Two air cylinders pull this crossbar up 84 mm; springs on it lift a vacuum gate, then two cams lock it shut. From the middle of its top face:

- Rods, 19.94 mm, at ±108 mm, ending 5 mm below the face. M10 × 25 screws from below must reach 15.5 mm into them.
- Cams, 12 mm thick, standing on the face at ±70 mm, with lugs 56.1 mm apart reaching 6 mm down front and back. The corners between foot and lugs have a 0.5 mm radius. M6 × 35 screws from below, at ±19 mm, need 10 mm in the cam.
- Four 24 mm springs, up to 65 N each, at ±27, ±13.
- A 5 × 3 mm magnet in the left end, 8 mm forward, 19 down, for switches whose faces are 133 mm left.

Keep within 133 mm left, 139 right, 32.5 front and back; the floor is 33 mm down. Each rod pulls 1.07 kN or pushes 1.28 kN, a million times. Yearly need: 500.

Screws, more than strength, set this bar's thickness. A rod's 1.28 kN acts 38 mm outside the cam, so the bending is 49 N·m. Across the spring pockets, 56 × 21²/6 = 4,120 mm³ carries it at 12 MPa.

The bar is 25 mm thick, which leaves 10 mm of each M6 × 35 screw for the cam and 8 mm above the floor. An M10 head is 10 mm high, so it is sunk 10.5 mm. With the rod's 5 mm seat above, 9.5 mm of metal stays clamped between. The M6 heads fit underneath with 2 mm to spare.

At 56 mm wide, the bar fits between the cams' lugs with 0.1 mm of play, so the lugs place the cams front to back. The bar's 0.6 mm chamfer clears the 0.5 mm radius in the cams' corners, even with a lug against the bar. With a 0.3 mm chamfer, the cams would catch on the bar's edges and stand 0.02 mm off its face when centred, and up to 0.2 mm with a lug against the bar. At 260 mm long, it brings the magnet within 3 mm of the switches. Pockets 25 mm wide and 4 mm deep hold the springs' feet.

An M10 screw tightened to 20 kN presses 190 MPa under its head, which 7075-T6 bears well. The yoke is milled and anodised.

The model, in build123d:

```python
"""Yoke."""

from build123d import *

CLEARANCE = {3: 3.4, 5: 5.5, 6: 6.6, 8: 9, 10: 11}
COUNTERBORE = {3: 6.5, 6: 11, 8: 14, 10: 17.5}
HEAD_SUNK = 0.5
BOX_W = 290
SIDE_T = 6
INNER_X = BOX_W / 2 - SIDE_T
CARRIER_W = 126
TRACK_X = CARRIER_W / 2 + 1
YOKE = (260, 56, 6)
YOKE_T = 25
CAM_T = 12
CAM_SCREW_Y = 19
CAM_X = TRACK_X + CAM_T / 2
CAM_SCREWS = [(x, y) for x in (-CAM_X, CAM_X) for y in (-CAM_SCREW_Y, CAM_SCREW_Y)]
SPRING_SEAT_D = 25
SPRING_SEAT = 4
SPRINGS = [(x, y) for x in (-27, 27) for y in (-13, 13)]
CYL_W = 62
CYL_X = INNER_X - CYL_W / 2
RODS = [(-CYL_X, 0), (CYL_X, 0)]
ROD_D = 20
ROD_SEAT = 5
MAGNET, MAGNET_AT = (5, 3), (-8, -19)  # in the yoke's end
MAGNET_SEAT = (MAGNET[0] + 0.1, MAGNET[1])
DOWN = (Align.CENTER, Align.CENTER, Align.MAX)


def on(plane, level, points, side=1):
    """Places on a face parallel to plane, with z out of the metal: along the plane's normal, or against it."""
    return [plane.offset(level).location * Pos(u, v) * Rot(90 - 90 * side, 0, 0) for u, v in points]


def sink(places, d, depth):
    with Locations(*places):
        Cylinder(d / 2, depth, align=DOWN, mode=Mode.SUBTRACT)


def counterbore(places, size, through, depth=0):
    sink(places, CLEARANCE[size], through)
    sink(places, COUNTERBORE[size], depth or size + HEAD_SUNK)


with BuildPart() as yoke:
    with BuildSketch():
        RectangleRounded(*YOKE)
    extrude(amount=-YOKE_T)
    chamfer(yoke.edges().filter_by(Plane.XY), 0.6)  # clears the 0.5 mm radius in the cams' corners
    sink(SPRINGS, SPRING_SEAT_D, SPRING_SEAT)
    sink(RODS, ROD_D, ROD_SEAT)
    counterbore(on(Plane.XY, -YOKE_T, RODS, -1), 10, YOKE_T)
    sink(CAM_SCREWS, CLEARANCE[6], YOKE_T)
    sink(on(Plane.YZ, -YOKE[0] / 2, [MAGNET_AT], -1), *MAGNET_SEAT)

result = yoke.part
```
